Design the turning plate that customers bolt their tooling to, on a small rotary actuator. Heights are from the front face of the bearing that carries it.

Below it is a steel lever with a 16.97 mm spigot ending at 2 mm. It has three M3 threads evenly spaced on an 11 mm circle, and midway between two of them a 3 mm dowel that stands 4 mm out. The plate must also press on the bearing's inner ring, which is 17 mm inside and 19.9 outside. Fixed screw heads reach 2.6 mm, at up to 36 mm across. The fixed nose below the plate's rim is 41 mm across, ends at 2.5 mm and carries an index line.

Tooling has a 20 mm spigot and, on a 30 mm circle, four M4 screws with a 3 mm pin midway between two, on the same side as the lever's dowel. Users read the angle against the index, to 5 degrees or better. Stay within 44 mm across and 15 high. Load is 40 N at the face, and 7.4 N m of shock at each stop. 4,000 a year.

The plate turns and stops with the tooling, so it should be light. It is turned from 6061-T6 bar, drilled, engraved and anodised.

A 19.5 mm skirt presses on the bearing's inner ring, and its 17 mm socket centres on the lever's spigot. The socket is 2.2 mm deep, because a bearing's ring may be up to 0.12 mm under its nominal width. In a socket of 2 mm, just the spigot's height, the plate would land on the spigot first and the skirt would miss the ring by that much. At 2.2 mm, at least 0.08 mm stays free over the spigot. The disc's underside starts at 3 mm, 0.4 clear of the fixed screw heads, and its face is at 13 mm.

The stop's shock passes through three M3 screws, with the dowel as backing. The screw heads sink into 6 mm counterbores over 3.8 mm of metal, below the floor of the 20 mm recess, so the tooling's spigot can sit flat. The dowel's hole is blind, which shuts it in.

The M4 threads are 7 mm deep, and their drill points stop 1 mm short of the underside.

The scale has 144 V-shaped ticks on the 41 mm rim, one every 2.5 degrees and 0.9 mm apart. Those at every 10 and every 90 degrees are longer.

CAD program (build123d, mm):

```python
"""Table. Z runs along the axis toward the tooling; the bearing's front face, the brief's zero, is at z = 31."""

from collections import namedtuple
from math import cos, radians, sin, tan
from build123d import *

Drilling = namedtuple("Drilling", "d depth drill drill_depth mouth pitch", defaults=[0])
DRILL_POINT = 140
EDGE, LEAD_IN = 0.3, 0.5
SLIP = 0.03
LOCATE_HOLE = Drilling(3, 4, 2.8, 5, 4)
Bearing = namedtuple("Bearing", "bore outside width inner_rim outer_rim")
TABLE_BEARING = Bearing(17, 26, 5, 19.9, 20.4)
TABLE_SEAT_Z = 26
COLLAR_Z = TABLE_SEAT_Z + TABLE_BEARING.width
LEVER_FRONT_Z = 33
TABLE_SOCKET_Z = LEVER_FRONT_Z + 0.2  # clears the spigot on the narrowest bearing too, so the skirt presses on its ring
LEVER_D = 19.5
TABLE_D, TABLE_Z, TABLE_FACE_Z = 41, 34, 44
TABLE_PILOT_D, TABLE_PILOT_Z = 41.3, 40.2
TICKS, TICK_Z, TICK_DEPTH = 144, 34.4, 0.15
TICK_SHORT, TICK_TEN, TICK_QUARTER = 1.8, 2.5, 3.1
RECESS_D, RECESS_Z = 20, 41.5  # centres the work
WORK_PCD, WORK_HOLE = 30, Drilling(4, 7, 3.3, 8.4, 4.4, 0.7)
TABLE_PCD = 11
TABLE_SCREW_Z = 37
TABLE_DOWEL_D = 3
TABLE_COUNTERBORE_D, TABLE_SCREW_HOLE = 6, Drilling(3.4, 9, 3.4, 9, 0)
TABLE_DOWEL_HOLE = Drilling(TABLE_DOWEL_D + SLIP, 4.4, 2.8, 5, 3.6)  # blind, so that the dowel is shut in


def polar(radius, angle):
    return radius * cos(radians(angle)), radius * sin(radians(angle))


def bolt_circle(diameter, count, first):
    return [polar(diameter / 2, first + k * 360 / count) for k in range(count)]


def bevelled(corners):
    """A turned profile as (radius, z), from corners (diameter, z) or (diameter, z, chamfer)."""
    spots = [Vector(corner[0] / 2, corner[1]) for corner in corners]
    points = []
    for k, (corner, spot) in enumerate(zip(corners, spots)):
        points += [spot + (spots[k + side] - spot).normalized() * corner[2] for side in (-1, 1)] if corner[2:] else [spot]
    return [(point.X, point.Y) for point in points]


def outline(points, plane=Plane.XZ):
    return plane * Face(Wire.make_polygon(points))


def hole_shape(hole):
    """What countersink, drill and tap or reamer take out of a face at z = 0."""
    r, tip = hole.d / 2, hole.drill / 2 / tan(radians(DRILL_POINT / 2))
    over = EDGE / 2
    points = [(0, over), (hole.mouth / 2 + over, over), (r, r - hole.mouth / 2)] if hole.mouth > hole.d else [(0, 0), (r, 0)]
    if hole.drill < hole.d:
        points += [(r, -hole.depth), (hole.drill / 2, -hole.depth)]
    points += [(hole.drill / 2, -hole.drill_depth), (0, -hole.drill_depth - tip)]
    return Solid.revolve(outline(points), 360, Axis.Z)


def drill(hole, spots, outward=(0, 0, 1)):
    with Locations(*[Plane(spot, z_dir=outward) for spot in spots]):
        add(hole_shape(hole), mode=Mode.SUBTRACT)


def at_z(spots, z):
    return [(x, y, z) for x, y in spots]


def tick_length(k):
    return TICK_QUARTER if k % (TICKS // 4) == 0 else TICK_TEN if k % (TICKS // 36) == 0 else TICK_SHORT


def tick_shape(radius, z, length):
    """A V groove along the top of a cylinder."""
    vee = [(0, radius - TICK_DEPTH), (2 * TICK_DEPTH, radius + TICK_DEPTH), (-2 * TICK_DEPTH, radius + TICK_DEPTH)]
    return Solid.extrude(outline(vee, Plane.XY.offset(z)), (0, 0, length))


REARWARD = (0, 0, -1)
TABLE_SPOTS, TABLE_DOWEL_SPOTS = bolt_circle(TABLE_PCD, 3, 30), bolt_circle(TABLE_PCD, 1, 90)
WORK_SPOTS, WORK_PIN_SPOTS = bolt_circle(WORK_PCD, 4, 45), bolt_circle(WORK_PCD, 1, 90)
TABLE_REAR = bevelled([(0, COLLAR_Z), (LEVER_D, COLLAR_Z, EDGE / 2), (LEVER_D, TABLE_Z), (TABLE_D, TABLE_Z, EDGE),
                       (TABLE_D, TABLE_PILOT_Z - EDGE / 2), (TABLE_PILOT_D, TABLE_PILOT_Z),
                       (TABLE_PILOT_D, TABLE_FACE_Z - LEAD_IN)])[1:]
TABLE_FRONT = bevelled([(0, TABLE_FACE_Z), (TABLE_PILOT_D, TABLE_FACE_Z, LEAD_IN), (TABLE_PILOT_D, TABLE_Z)])[1:-1]
TABLE_SOCKET = bevelled([(LEVER_D, COLLAR_Z), (TABLE_BEARING.bore, COLLAR_Z, EDGE),
                         (TABLE_BEARING.bore, TABLE_SOCKET_Z), (0, TABLE_SOCKET_Z)])[1:]
TABLE_RECESS = bevelled([(TABLE_D, TABLE_FACE_Z), (RECESS_D, TABLE_FACE_Z, EDGE), (RECESS_D, RECESS_Z), (0, RECESS_Z)])[1:]


def to_axis(profile):
    """A turned profile, closed along the axis."""
    points = [(0, profile[0][1]), *profile]
    return outline(points + [(0, profile[-1][1])] if profile[-1][0] else points)


with BuildPart() as table:
    revolve(to_axis(TABLE_REAR[:-1] + TABLE_FRONT[::-1]), Axis.Z)
    for profile in (TABLE_SOCKET, TABLE_RECESS):
        revolve(to_axis(profile), Axis.Z, mode=Mode.SUBTRACT)
    drill(WORK_HOLE, at_z(WORK_SPOTS, TABLE_FACE_Z))
    drill(LOCATE_HOLE, at_z(WORK_PIN_SPOTS, TABLE_FACE_Z))
    drill(TABLE_SCREW_HOLE, at_z(TABLE_SPOTS, RECESS_Z))
    drill(TABLE_DOWEL_HOLE, at_z(TABLE_DOWEL_SPOTS, TABLE_SOCKET_Z), REARWARD)
    with Locations(*at_z(TABLE_SPOTS, RECESS_Z)):
        Hole(TABLE_COUNTERBORE_D / 2, RECESS_Z - TABLE_SCREW_Z)
    add([tick_shape(TABLE_D / 2, TICK_Z, tick_length(k)).rotate(Axis.Z, k * 360 / TICKS) for k in range(TICKS)],
        mode=Mode.SUBTRACT)

result = table.part
```
